- Closes the cable opening in a switch cabinet's roof or floor. The installer takes it off, drills it for his cable glands and screws it back.
- From the opening's centre: the opening is 340 x 134 mm. M4 rivet nuts sit at x ±50 and ±150, y ±79, and at x ±181, y 0. Their heads stand 1.5 proud, and a soft gasket fills the joint round them.
- The flat of the roof or floor measures 395 x 175.
- Worst load, at the floor: eight 70 mm² copper conductors. One free metre hangs 8 x 0.63 kg x 9.81 = 49 N on the glands.
- It can be touched, so it must be bonded to the earthed cabinet.
- Two per cabinet, 6,000 a year; dry rooms, IP3X.

An installer has to cut this plate with hand tools, and it has to be earthed without a wire. I make it a flat sheet of 1.2 mm DC01, which a hole saw passes easily. At 6,000 a year it is laser cut, since a press tool of this size would not pay.

At 377 x 172 mm it laps the opening by 18.5 at the ends and 19 along the sides, enough for gasket and screws. The corners are rounded to 8. Ten 4.5 holes give the M4 screws 0.25 of play all round. They share the cables' 49 N, about 5 N each, so they are there to hold the long edges down on the gasket.

The plate is powder coated, but the screws' seats are masked, and so are the nuts' holes in the cabinet: bare steel there carries the earth bond through screws and nuts. It is too large to tumble, so its edges are brushed by hand before coating, which depends on the worker's care.

CAD program (build123d, mm):

```python
"""Gland plate."""

from build123d import *

CLEAR = {3: 3.4, 4: 4.5, 6: 6.6}  # holes of ISO 273
SHEET = 1.2
GLAND_W, GLAND_D, GLAND_R = 377, 172, 8
GLAND_SCREWS = [(x, s * 79) for x in (-150, -50, 50, 150) for s in (-1, 1)] + [(-181, 0), (181, 0)]


def rects(w, h, centres=((0, 0),), r=0):
    with BuildSketch() as sketch:
        with Locations(*centres):
            RectangleRounded(w, h, r) if r else Rectangle(w, h)
    return sketch.sketch


def discs(d, centres=((0, 0),)):
    with BuildSketch() as sketch:
        with Locations(*centres):
            Circle(d / 2)
    return sketch.sketch


def pad(sketch, start, end, draft=0, plane=Plane.XY, mode=Mode.ADD, r=0):
    """Extrudes a sketch from one height over the plane to another; with draft it narrows on the way, and r rounds its end."""
    prism = extrude(sketch, amount=abs(end - start), dir=(0, 0, 1), taper=draft, mode=Mode.PRIVATE)
    if r:
        prism = Part([solid.fillet(r, solid.edges().group_by(Axis.Z, tol_digits=3)[-1]) for solid in prism.solids()])
    if end < start:
        prism = prism.mirror(Plane.XY)
    add(prism.moved(plane.offset(start).location), mode=mode)


def pocket(sketch, start, end, draft=0, plane=Plane.XY, r=0):
    pad(sketch, start, end, draft, plane, Mode.SUBTRACT, r)


with BuildPart() as plate:
    pad(rects(GLAND_W, GLAND_D, r=GLAND_R), 0, SHEET)
    pocket(discs(CLEAR[4], GLAND_SCREWS), 0, SHEET)

result = plate.part
```
